An underwater vehicle talks to its ship through a 25 kHz transducer on top of its tail cone. This part holds the transducer and fairs it into the cone.

Stations count from the transducer's upright axis, heights from the hull's axis. The transducer is a puck of 32 mm diameter, from height 204 to 224 mm. It looks up; its socket points down, and the plug passes a 25 mm hole in the skin. Under it the skin's radius is 196.3 mm. The skin rises forward at 19°, and from 69 mm ahead it flattens on an 850 mm radius. Stay below height 266 mm, the hull line.

It works in sea water at 3 MPa and up to 4.5 knots, and must take a hand's push of 200 N. We need twelve a year.

The underside has to fit a cone that runs into a curve, and twelve a year don't pay for a mould, so I print it in PA12. It is solid round the transducer, with no closed air space for 3 MPa to crush.

The top is level at 227 mm. That leaves 3 mm over the transducer, small against the 60 mm wavelength in water at 25 kHz. As the skin rises forward, a level top meets it almost by itself: the front face is only about 4.5 mm high. In plan the body narrows from 76 mm aft to about 38 mm in front, where the skin meets its rounded edges.

The pocket is 32.4 mm wide, which gives 0.2 mm all round for adhesive, and it opens downward for the socket. The aft face stands 22 mm behind the axis and leaves 5.8 mm of wall. The underside is cut 0.05 mm clear of the skin and glued to it over its whole area, so the hand load needs no screws.

The model, in build123d:

```python
"""Modem fairing. The hump on the tail cone; the modem's transducer is potted in it.

X runs forward, with the transducer's upright axis at X = 462 (MODEM_X); Z is the height from the hull's axis.
"""

import math
from build123d import *

R = 266.5
CONE_END = 190
CONE_ANGLE = 19
BLEND_R = 850
BLEND_END = 808
TAIL_JOINT = 1350
HUMP_X, HUMP_END, HUMP_TOP, MODEM_X = 440, 538, 227, 462
CLAMP_HALF = 24
SHELL_FROM = CLAMP_HALF + 0.5
cos = lambda angle: math.cos(math.radians(angle))
sin = lambda angle: math.sin(math.radians(angle))
tan = lambda angle: math.tan(math.radians(angle))
HIGH = (Align.CENTER, Align.CENTER, Align.MAX)


def cone_r(x, under=0):
    """Radius of the tail cone at a station, so far under its skin."""
    return R - BLEND_R + (BLEND_R - under) / cos(CONE_ANGLE) - (BLEND_END - x) * tan(CONE_ANGLE)


def finished(piece):
    part = piece.part
    part.holes, part.blank = getattr(piece, "holes", []), getattr(piece, "blank", part)
    return part


def tail_section(under, x0=CONE_END, x1=TAIL_JOINT - SHELL_FROM):
    """Half the tail's outline, so far under its skin: cone, blend and parallel body."""
    blend = (BLEND_END - (BLEND_R - under) * sin(CONE_ANGLE), R - BLEND_R + (BLEND_R - under) * cos(CONE_ANGLE))
    with BuildSketch() as sketch:
        with BuildLine():
            Polyline((BLEND_END, R - under), (x1, R - under), (x1, 0), (x0, 0), (x0, cone_r(x0, under)), blend)
            RadiusArc(blend, (BLEND_END, R - under), BLEND_R - under)
        make_face()
    return sketch.sketch


with BuildPart() as hump:
    for x, wide, radius in ((HUMP_X, 76, 20), (HUMP_END, 44, 14)):
        with BuildSketch(Plane.YZ.offset(x)):
            with Locations((0, HUMP_TOP - 40)):
                RectangleRounded(wide, 80, radius)
    loft()
    revolve(tail_section(-0.05).rotate(Axis.X, -90), Axis.X, mode=Mode.SUBTRACT)
    with Locations((MODEM_X, 0, HUMP_TOP - 3)):
        Cylinder(16.2, 50, align=HIGH, mode=Mode.SUBTRACT)

result = finished(hump)
```
